A centrifuge's lid is held shut by a sprung hook in the housing; this part hangs from the lid and gives the hook something to catch. Datum: the boss faces inside the lid, and the point above the hook's middle. x runs rearward, y sideways.

- Screws: three 2.9 tapping screws, driven up into bosses at (4.5, 9), (4.5, 26) and (24.5, 9).
- Hook: 3 thick along x, entering sideways along y. Its catching face lies 36.8 below the datum, and its nose needs room up to 30 below.
- Shut stop: a frame edge 42.5 below, at x 3 to 5. A switch lever is pressed at the same depth.
- It hangs out of the lid through a slot from x -5.7 to 6.7, y ±1.7.
- What stays inside the lid must clear the liner, whose upper face lies 2.2 below the datum at x -5, and 12 or more below it straight behind the slot.
- Load: 120 N upward from the seal and a tug on the locked lid.
- Drips of blood, ethanol; the hook's ramp rubs on the tip at each closing.
- Bends: inside radius 2 only.
- 3,000 a year.

Blood, ethanol and rubbing suggest stainless steel, here 2 mm sheet of 304, lasered, bent once and tumbled.

The blade is 11 wide, which leaves 0.7 mm at each end of the slot. Its eye is 5.4 x 9 for the 3 mm hook, with the lower edge 37.5 down, so the hook has 0.7 mm of play when it drops in. The bridge under the eye is 5 deep. Over its 5.4 mm span, 120 N gives 120 x 5.4 / 8 / 8.3 = 10 MPa. The tip's corners are rounded to 1 mm.

The screws stand to one side of the blade, so the pull tries to tip the foot. I spread the foot to all three bosses and carry the bent edge on behind the blade as a flange 9.5 deep, which stiffens it. Even so, the screw nearest the blade takes about 210 N, and its hold in the boss needs testing.

CAD program (CadQuery, mm):

```python
"""Striker, drawn in place in the centrifuge: the brief's datum is at x -159.5, y 0, z 218.5. The axes run the same way, z up."""

import cadquery as cq

SHEET = 2
LOCK_X = -156.5
HOOK_LIFT = 1.5
HOOK_T = 3
STRIKER_X, STRIKER_TIP, EYE_Z, STRIKER_TOP = LOCK_X - HOOK_LIFT - HOOK_T / 2, 176, 181, 218.5
BLADE_FRONT, BLADE_REAR = STRIKER_X - 5, STRIKER_X + 6
STRIKER_SCREWS = [(-155, 9), (-155, 26), (-135, 9)]

end, web = STRIKER_SCREWS[-1][0] + 5, STRIKER_TOP - 9.5  # the foot inside the lid

# Bent sheet, with concentric radii at the heel
bent = (
    cq.Workplane("YZ", origin=(BLADE_FRONT, 0, 0))
    .moveTo(7, STRIKER_TOP)
    .lineTo(3, STRIKER_TOP)
    .tangentArcPoint((-SHEET / 2, STRIKER_TOP - 2 * SHEET), relative=False)
    .lineTo(-SHEET / 2, STRIKER_TIP)
    .lineTo(SHEET / 2, STRIKER_TIP)
    .lineTo(SHEET / 2, STRIKER_TOP - 2 * SHEET)
    .tangentArcPoint((3, STRIKER_TOP - SHEET), relative=False)
    .lineTo(7, STRIKER_TOP - SHEET)
    .close()
    .extrude(end - BLADE_FRONT)
)

# Clearance behind the blade, below the web
clearance = (
    cq.Workplane("XZ")
    .polyline([(BLADE_REAR, STRIKER_TIP), (BLADE_REAR, web), (end, web), (end, STRIKER_TIP)])
    .close()
    .extrude(2, both=True)
    .edges("|Y")
    .edges("<X and >Z")
    .fillet(1.5)
)

foot = (
    cq.Workplane("XY", origin=(0, 0, STRIKER_TOP - SHEET))
    .polyline([(BLADE_FRONT, 7), (end, 7), (end, 14), (end - 20, 31), (BLADE_FRONT, 31)])
    .close()
    .extrude(SHEET)
    .edges("|Z")
    .edges(">X")
    .edges(">Y")
    .fillet(3)
    .edges("|Z")
    .edges(">Y")
    .edges(">X")
    .fillet(3)
    .edges("|Z")
    .edges(">Y")
    .edges("<X")
    .fillet(2)
)

screw_holes = (
    cq.Workplane("XY", origin=(0, 0, 210))
    .pushPoints(STRIKER_SCREWS)
    .circle(3.2 / 2)
    .extrude(10)
)

eye = (
    cq.Workplane("XZ")
    .center(STRIKER_X, EYE_Z + 9 / 2)
    .rect(2 * 2.7, 9)
    .extrude(2, both=True)
    .edges("|Y")
    .fillet(0.5)
)

result = (
    bent.cut(clearance)
    .edges("|Y and <Z")
    .fillet(1)
    .union(foot)
    .cut(screw_holes)
    .cut(eye)
)
```
